This part is the foot of the railing along the outer edge of a raised steel deck. It joins the railing's posts to the deck and keeps tools from sliding off. Sizes count from the deck's outer edge and the middle of its 2,496 mm length.

- Deck: M10 bolts, 18 mm in from the edge, at ±1,232, ±968, -566, 28 and 622 mm.
- Posts: nine steel angles of 31.75 x 31.75 mm, 297 mm apart and centred. Their outer faces are flush with the edge.
- Stays: four flat bars, 31.75 mm wide and 15.9 mm high, lie on the deck at ±968 and ±1,232 mm. They meet this part from inside and carry a push on the railing into the beams below.
- Load: crew lean on the top rail, 785 mm above the deck.
- Outdoors, 200 a year.

Posts, stays and deck bolts all meet in this one piece, so it has to offer a face to each. An angle of 38.1 x 38.1 x 6.35 mm does, with its heel turned inward.

- **Flat leg outward.** It lies on the deck, takes the seven bolts in 11 mm holes, and carries the posts.
- **Upright leg inside.** Between it and the deck's edge 38.1 - 6.35 = 31.75 mm remain, exactly the width of a post. Each post can therefore be welded to both legs, which holds it better against leaning crew than its foot alone.
- **Stays.** They butt against the upright leg, with room for a weld above their 15.9 mm. With the heel outward they would find only a 6.35 mm edge.
- **Tools.** The same leg makes a 38 mm kerb.

The rail is S355, sawn in one length as long as the deck, drilled, spot-faced, welded into the railing panel and painted.

A rolled angle is rounded at its root, here to about 5 mm. That would tilt the heads of the M10 flange bolts, whose 21.8 mm flanges come within 38.1 - 18 - 6.35 - 10.9 = 2.85 mm of the upright leg, where the rounding still stands 0.5 mm high. Each hole is therefore spot-faced to 24 mm diameter, 0.2 mm into the flat leg so that the whole seat cleans up. The cutter passes the upright leg by 38.1 - 18 - 6.35 - 12 = 1.75 mm.

The rounding would also hold the feet of square-cut posts off the two legs. The posts' designer is therefore asked to snip the inner corner of each foot by 6 mm before welding.

CAD program (build123d, mm):

```python
"""Toe rail. The origin is its heel, 38.1 inside the deck's outer edge, at the middle of its length: x points up, y out to that edge, z along the rail."""

from math import radians, sin, tan
from build123d import *

IN = 25.4
PL6 = 6.35
METRIC = {
    5: (8, 3.5, 4.7, 5.3, 10, 1, 5.5),
    6: (10, 4, 5.2, 6.4, 12, 1.6, 6.6),
    8: (13, 5.3, 6.8, 8.4, 16, 1.6, 9),
    10: (16, 6.4, 8.4, 10.5, 20, 2, 11),
    12: (18, 7.5, 10.8, 13, 24, 2.5, 13.5),
    16: (24, 10, 14.8, 17, 30, 3, 17),
}
CLEAR = {d: row[6] for d, row in METRIC.items()}
POLE_SPAN = 2200
POLE_YS = (-POLE_SPAN / 2, POLE_SPAN / 2)
ARM_GAUGE = 28
DECK_X1 = 1045
BEAM_H = 1.5 * IN
BEAM_OFF = 110
BEAM_GAUGE = 22
BEAMS = [(y + s * BEAM_OFF, s) for y in POLE_YS for s in (-1, 1)]  # back of the web, way of the flanges
BEAM_BOLT_YS = [y + s * BEAM_GAUGE for y, s in BEAMS]
DECK_HALF = POLE_SPAN / 2 + BEAM_OFF + BEAM_H
RAIL_BOLT_X = 1027
RAIL_LEG = 1.5 * IN
RAIL_X = DECK_X1 - RAIL_LEG
ROOT_R = 5  # as rolled; the posts' feet must be snipped by 6 to clear it
SPOT_D, SPOT_DEPTH = 24, 0.2  # flat seats for the bolts' flanges, which reach over the rounded root
BALUSTER_YS = [297 * k for k in range(-4, 5)]
STRINGER_BOLT_YS = [y + ARM_GAUGE for y in BALUSTER_YS[2:-2:2]]
X = Vector(1, 0, 0)
STANDING = (Align.CENTER, Align.CENTER, Align.MIN)
CUT = Mode.SUBTRACT


def course(corners, radii, closed=False):
    """A line through the corners, rounded at each by its radius."""
    stops = []
    for k, (p, r) in enumerate(zip(corners, radii)):
        if not r:
            stops.append([p])
            continue
        back, on = (corners[k - 1] - p).normalized(), (corners[(k + 1) % len(corners)] - p).normalized()
        half = radians(back.get_angle(on)) / 2
        stops.append([p + back * (r / tan(half)), p + (back + on).normalized() * (r / sin(half) - r), p + on * (r / tan(half))])
    edges = []
    for k, stop in enumerate(stops):
        if len(stop) == 3:
            edges.append(Edge.make_three_point_arc(*stop))
        ahead = stops[(k + 1) % len(stops)][0]
        if (closed or k < len(stops) - 1) and (ahead - stop[-1]).length > 1e-6:
            edges.append(Edge.make_line(stop[-1], ahead))
    return Wire(edges)


def outline(points):
    """A sketch through (u, v); a third number rounds that corner."""
    with BuildSketch(mode=Mode.PRIVATE) as sketch:
        add(Face(course([Vector(*p[:2]) for p in points], [sum(p[2:]) for p in points], closed=True)))
    return sketch.sketch


def angle(leg, wall, root=0):
    """Angle section, its heel on the origin; root is the radius between its legs."""
    return outline([(0, 0), (leg, 0), (leg, wall), (wall, wall, root), (wall, leg), (0, leg)])


def drill(d, mouths, way, depth):
    with Locations(*[Plane(Vector(*p), z_dir=way).location for p in mouths]):
        Cylinder(d / 2, depth, align=STANDING, mode=CUT)


RAIL_BOLTS = [(RAIL_BOLT_X, y) for y in BEAM_BOLT_YS + STRINGER_BOLT_YS]

with BuildPart() as p:
    extrude(angle(RAIL_LEG, PL6, ROOT_R), DECK_HALF, both=True)
    drill(CLEAR[10], [(0, x - RAIL_X, y) for x, y in RAIL_BOLTS], X, PL6)
    drill(SPOT_D, [(PL6 - SPOT_DEPTH, x - RAIL_X, y) for x, y in RAIL_BOLTS], X, ROOT_R)

result = p.part
```
